A sheet clamp on a punch press needs a body that joins its air cylinder, wedge and jaws; 120 are needed a year. The datum is the upper jaw's hinge pin, 10 x 55 mm, which lies across the clamp. The jaw's hub is 36 mm wide. The cylinder, bore 63 mm, stands on top at 125 mm height, its axis 61 mm behind the pin, and drives a wedge 36 mm wide that slides down a face 85 mm behind the pin. The lower jaw is a channel 57 mm wide inside; its floor lies 9 mm below the pin and its rims 6 mm above. A mounting base stands 96 mm behind the pin, with two 8 mm shoulder screws, heads 13 mm, at 90 mm height and 32 mm to each side. The clamp is hinged to the base at its foot and tips forward from it by up to 1.5 mm at these screws; a spring under one screw's head, 12.5 mm outside and 25 mm long, presses it back. Gripping loads the pin with 7.2 kN and the wedge's face with 6.6 kN. From 5 mm ahead of the pin a fixed motor passes overhead at 92 mm.

Everything lies on one centre plane, so I mill a C45 block 111 mm long, 90 mm wide and about 134 mm high, and cut one slot 36.2 mm wide into it from the front. The slot guides both hub and wedge, and its end is the wedge's sliding face. The 11 mm wall behind that face touches the mounting base only until the clamp tips, so it has to carry the wedge's 6.6 kN alone. As a beam across the slot, 40 mm high where the wedge bears, it bends at about 37 MPa, which is little for C45.

At the foot the block narrows to 56.6 mm and drops into the lower jaw's channel, while its shoulders stand on the rims. Four M6 screws from below hold the jaw and carry the lever of its grip. Two cheeks, about 10 mm thick, carry the pin; 3.6 kN on each is about 38 MPa of bearing pressure.

The shoulder screws run in 11 mm holes, so the clamp can tip a little, with 17 mm counterbores for their heads, the deeper one also for the spring. The top front slopes down to 45 mm above the pin, which takes it under the motor. M6 threads hold the cylinder.

The part in build123d (millimetres):

```python
"""Clamp body. The upper jaw's hinge pin lies along y at x = -120, z = 985; z is up, and the front is toward -x."""

import math
from collections import namedtuple
from build123d import *

UP = (0, 0, 1)
DOWN = (0, 0, -1)
LEFT = (-1, 0, 0)
RIGHT = (1, 0, 0)
FAR = (0, 1, 0)
SIDES = (-1, 1)
PASS_Z = 970
JAW_Z = PASS_Z + 2
JAW_T = 4
JAW_W = 54
JAW_RIB_Z = 991
JAW_PIVOT = (-120, 985)
CLAMP_L = 135
CLAMP_W = 90
CLAMP_Z = (JAW_Z + JAW_T, 1110)
WEDGE_X = -59
CLAMP_STROKE = 30
CLAMP_BASE_T = 24
FLOAT_SCREW = (8, 40, 13)
FLOAT_SCREW_AT = (32, 1075)
FLOAT_GAP = 1.5
FLOAT_SPRING_L = 25
Air = namedtuple("Air", "bore square holes spigot rod thread nose body")
COMPACT_63 = Air(63, 75, 56.5, 0, 16, (12, 16), 8, 49)
Bolts = namedtuple("Bolts", "kind d length places")
CAP = "ISO4762"
FLUSH = "ISO10642"
PITCH = {4: 0.7, 5: 0.8, 6: 1, 8: 1.25, 10: 1.5, 12: 1.75, 16: 2, 20: 2.5, 24: 3, 30: 3.5}


def aim(point, way, across=None):
    """The place at point whose z axis runs along way."""
    return Location(Plane(origin=point, z_dir=way, x_dir=across))


def bolts(kind, d, length, way, points):
    return Bolts(kind, d, length, [aim(p, way) for p in points])


def carried(b, *mounts):
    """The same screws on each of mounts."""
    return b._replace(places=[m * p for m in mounts for p in b.places])


def ring(circle, count, z, start=0):
    return [(*polar(circle / 2, start + 360 * k / count), z) for k in range(count)]


def polar(r, angle):
    return r * math.cos(math.radians(angle)), r * math.sin(math.radians(angle))


def row(count, pitch, middle=0):
    return [middle + pitch * (k - (count - 1) / 2) for k in range(count)]


def about(middle, size):
    return middle - size / 2, middle + size / 2


FLIP = Rot(180, 0, 0)
CLAMP_CYLINDER = Pos(WEDGE_X, 0, CLAMP_Z[1]) * FLIP


def compact_bolts(c, stroke, length):
    return bolts(CAP, 6, length, DOWN, ring(c.holes * math.sqrt(2), 2, -c.body - stroke, 45))


JAW_BOLTS = bolts(FLUSH, 6, 30, DOWN, [(x, v, JAW_Z) for x in (10 - CLAMP_L, -40) for v in row(2, 73)])
CLAMP_BOLTS = compact_bolts(COMPACT_63, CLAMP_STROKE, 90)
ADD = Mode.ADD
CUT = Mode.SUBTRACT
HUNG = (Align.CENTER, Align.CENTER, Align.MAX)
WAYS = {"X": RIGHT, "Y": FAR, "Z": UP}


def section_plane(axis, at):
    """Sections along X are drawn in (y, z), along Y in (x, z), along Z in (x, y)."""
    return {"X": Plane.YZ.offset(at), "Y": Plane.XZ.offset(-at), "Z": Plane.XY.offset(at)}[axis]


def outline(points, plane=Plane.XY):
    """A polygon; a third number rounds that corner, or chamfers it if it is negative."""
    with BuildSketch(plane) as s:
        Polygon(*[q[:2] for q in points], align=None)
        for u, v, r in (q for q in points if len(q) == 3 and q[2]):
            (fillet if r > 0 else chamfer)(s.vertices().sort_by_distance((u, v, 0))[0], abs(r))
    return s.sketch


def prism(points, axis, span, mode=ADD):
    extrude(outline(points, section_plane(axis, min(span))), abs(span[1] - span[0]), dir=WAYS[axis], mode=mode)


def block(x, y, z, mode=ADD):
    with Locations(tuple(sum(s) / 2 for s in (x, y, z))):
        Box(*(abs(s[1] - s[0]) for s in (x, y, z)), mode=mode)


def rod(d, axis, span, *centres, mode=ADD):
    """Round bosses or bores along an axis."""
    with BuildSketch(section_plane(axis, min(span))) as s:
        with Locations(*(centres or [(0, 0)])):
            Circle(d / 2)
    extrude(s.sketch, abs(span[1] - span[0]), dir=WAYS[axis], mode=mode)


def tap(*groups, over=None):
    """Tapped holes, three pitches deeper than their screws reach."""
    for b in groups:
        with Locations(*b.places):
            Cylinder(b.d / 2, b.length + (math.ceil(3.1 * PITCH[b.d]) if over is None else over), align=HUNG, mode=CUT)


JAW_HUB = 36
JAW_PIN = (10, 55)
WEDGE_BACK = -35
JAW_CHANNEL = JAW_W + 3
CLAMP_BROW = ((-95, 1062), (-CLAMP_L, 1030))  # clears the index motor
FLOAT_SCREWS = [aim((-CLAMP_BASE_T, s * FLOAT_SCREW_AT[0], FLOAT_SCREW_AT[1]), LEFT) for s in SIDES]  # the first is the stop, the second holds the spring
FLOAT_HOLE, FLOAT_SINK, FLOAT_FLOORS = 11, 17, (FLOAT_SCREW[1] - FLOAT_GAP, FLOAT_SCREW[1] - FLOAT_SPRING_L)

back, foot = -CLAMP_BASE_T, CLAMP_Z[0] + 0.2  # it stands on the lower jaw's ribs
with BuildPart() as p:
    prism([(-CLAMP_L, foot), (back, foot), (back, CLAMP_Z[1]), (CLAMP_BROW[0][0], CLAMP_Z[1]), (*CLAMP_BROW[0], 12), CLAMP_BROW[1]], "Y", about(0, CLAMP_W))
    block((-CLAMP_L, WEDGE_BACK), about(0, JAW_HUB + 0.2), CLAMP_Z, CUT)
    for s in SIDES:
        block((-CLAMP_L, 0), (s * (JAW_CHANNEL / 2 - 0.2), s * CLAMP_W), (CLAMP_Z[0], JAW_RIB_Z), CUT)
    rod(JAW_PIN[0], "Y", about(0, CLAMP_W), JAW_PIVOT, mode=CUT)
    for seat, floor in zip(FLOAT_SCREWS, FLOAT_FLOORS):
        rod(FLOAT_HOLE, "X", (-CLAMP_L, back), tuple(seat.position)[1:], mode=CUT)
        rod(FLOAT_SINK, "X", (-CLAMP_L, back - floor), tuple(seat.position)[1:], mode=CUT)
    tap(JAW_BOLTS, carried(CLAMP_BOLTS, CLAMP_CYLINDER))

result = p.part
```
